- Locks a folding drone arm straight, by hand; 4,000 a year.
- Datum: the hinge pin's station, x outward along the arm, in mm.
- The arm's fixed root has a 36 mm collar that ends at x 6. Beyond it, a tongue on the root and the arm's knuckle together form one round body: 35.4 across at x 6, tapering 5° a side to x 21, then almost straight to 32.3 at x 46, where its edge has a 1 mm chamfer. An O-ring in a groove at x 41.5 stands out to 33.2 across and seals in this part's bore. A 25 mm tube follows. On the hinge pin's side the knuckle's lug stands proud of that body, up to 19 from the arm's axis, and ends at x 6.2.
- Two steel pins lie opposite each other at x 14 when locked. Each has a 3 mm tip that runs in ramped tracks in that body, a knurled 7 mm shank reaching out to radius 21.25, and a 9 mm head.
- To free the hinge it turns 90° and slides 16 outward, clear of the tongue's end at x 21.
- Full thrust bends the joint with 14.7 N·m; an estimated fifth of that reaches this part.
- Grit, rain, wet hands.

A sleeve that wedges on the joint's own taper removes all play, so its bore repeats the 5° cone for about 12 mm. Beyond that the bore is nearly straight, with only the draft it needs to leave the mould along its axis.

It starts at x 7.4, which leaves 1.4 mm before the collar. As the cone wears, the ramps can draw the sleeve up by 1.2 mm of that; then its inner end meets the knuckle's lug at x 6.2, just before the inside of its lip would meet the chamfer at the body's end. Slid out by 16 mm it starts at x 23.4, clear of the tongue. A lip with 0.3 mm of clearance round the tube closes the outer end to coarse grit; the O-ring behind it keeps out water and fine grit.

I mould it in PA6-GF30, which is stiff and lets the knurled pins be melted in. Slides form their seats, which are 6.92 mm for a 7 mm shank, in two thickened pads with recesses for the heads. Twelve ribs, 41.5 mm across, give wet fingers a grip.

CAD program (build123d, mm):

```python
"""Lock sleeve."""

import math
from build123d import *

UP = Vector(0, 0, 1)
DOWN = Vector(0, 0, -1)
SIDES = (-1, 1)
DRAFT = 0.5
WALL = 2.5  # wall of loaded mouldings
TUBE_D = 25
COLLAR_END = 6
CONE_D = 35.4
CONE_ANGLE = 5
TONGUE_END = 21
SLEEVE_PIN_X = 14
PIN_SHANK_D, PIN_SHANK_R, PIN_HEAD, PIN_PAD = 7, (17.45, 21.25), (9, 0.8), (12, 8)  # each is knurled, and melted into a pad of the sleeve up to its head
TAKE_UP = 1.4
SLEEVE_START, SLEEVE_END, SLEEVE_NOSE, SLEEVE_D, SLEEVE_TIP_D = COLLAR_END + TAKE_UP, 51, 43, 38, 31
SLEEVE_RIBS, SLEEVE_RIB, SLEEVE_RIB_D = 12, 5, 41.5


def mirrored(half):
    """A whole outline from its +x half."""
    return [*half, *((-x, y) for x, y in reversed(half))]


def outline(points, radius=0, plane=Plane.XY):
    """A polygon with rounded corners, as a face on a plane."""
    with BuildSketch(plane) as sketch:
        Polygon(*points, align=None)
        if radius:
            fillet(sketch.vertices(), radius)
    face = sketch.sketch.face()
    return face if face.normal_at().dot(plane.z_dir) > 0 else -face


def facing(at, way, across=None):
    """The plane at a point that faces along way."""
    return Plane(Vector(at), x_dir=across, z_dir=way) if across is not None else Plane(Vector(at), z_dir=way)


def stack(*sections):
    """A solid with straight sides from section to section."""
    return Solid.make_loft([s.outer_wire() for s in sections], ruled=True)


def rod(at, way, d, length, draft=0):
    """A round body of diameter d at its start, which narrows along way by its draft."""
    if not draft:
        return Solid.make_cylinder(d / 2, length, facing(at, way))
    return Solid.make_cone(d / 2, d / 2 - length * math.tan(math.radians(draft)), length, facing(at, way))


def bore(spots, way, d, depth, draft=0):
    add([rod(at, way, d, depth, draft) for at in spots], mode=Mode.SUBTRACT)


def turned(profile, axis=Axis.Z, mode=Mode.ADD):
    """Revolves (radius, station) points about the Z or X axis."""
    section = outline(profile, plane=Plane.XZ) if axis == Axis.Z else outline([(s, r) for r, s in profile])
    revolve(section, axis, mode=mode)


def slope(degrees):
    return math.tan(math.radians(degrees))


def cone_r(x):
    """The radius under the sleeve: a wedge as long as the root's tongue, then only the sleeve's draft."""
    return CONE_D / 2 - (min(x, TONGUE_END) - COLLAR_END) * slope(CONE_ANGLE) - max(x - TONGUE_END, 0) * slope(DRAFT + 0.05)


lip, wedge_end = SLEEVE_END - WALL - 1, TONGUE_END - 1.2
with BuildPart() as sleeve:
    turned([(cone_r(wedge_end), wedge_end), (cone_r(SLEEVE_START + 0.4), SLEEVE_START + 0.4), (cone_r(SLEEVE_START) + 0.4, SLEEVE_START), (SLEEVE_D / 2 + 0.4, SLEEVE_START), (SLEEVE_D / 2, SLEEVE_NOSE + 1),
            (SLEEVE_TIP_D / 2, SLEEVE_END), (TUBE_D / 2 + 0.3, SLEEVE_END), (TUBE_D / 2 + 0.3, lip + 1), (cone_r(lip) - 1.2, lip), (cone_r(lip - 1.3) + 0.1, lip - 1.3)], Axis.X)
    for k in range(SLEEVE_RIBS):
        grip = [(SLEEVE_START, SLEEVE_RIB_D / 2, SLEEVE_RIB), (SLEEVE_NOSE - 3, SLEEVE_RIB_D / 2 - 0.35, SLEEVE_RIB - 0.7), (SLEEVE_NOSE + 0.5, SLEEVE_D / 2 - 0.3, SLEEVE_RIB - 1)]
        sections = [outline(mirrored([(w / 2 + 0.5, SLEEVE_D / 2 - 1.2), (w / 2 - 0.4, r)]), plane=Plane.YZ.offset(x)) for x, r, w in grip]
        add(stack(*sections).rotate(Axis.X, 360 / SLEEVE_RIBS * k))
    (wide, reach), seat = PIN_PAD, PIN_SHANK_R[1]
    land = [(SLEEVE_START, seat + 0.3, wide), (SLEEVE_PIN_X + reach, seat + 0.1, wide - 0.4), (SLEEVE_PIN_X + reach + 4, SLEEVE_RIB_D / 2 - 0.6, SLEEVE_RIB - 1.5)]
    pin_pad = stack(*(outline(mirrored([(w / 2 + 0.3, SLEEVE_D / 2 - 1.4), (w / 2 - 0.4, r)]), plane=Plane.YZ.offset(x)) for x, r, w in land))
    for side in SIDES:
        add(pin_pad.rotate(Axis.X, 90 - 90 * side))
        bore([(SLEEVE_PIN_X, 0, side * seat)], DOWN * side, PIN_SHANK_D - 0.08, 5.5)
        bore([(SLEEVE_PIN_X, 0, side * seat)], UP * side, PIN_HEAD[0] + 0.2, 1)

result = sleeve.part
```
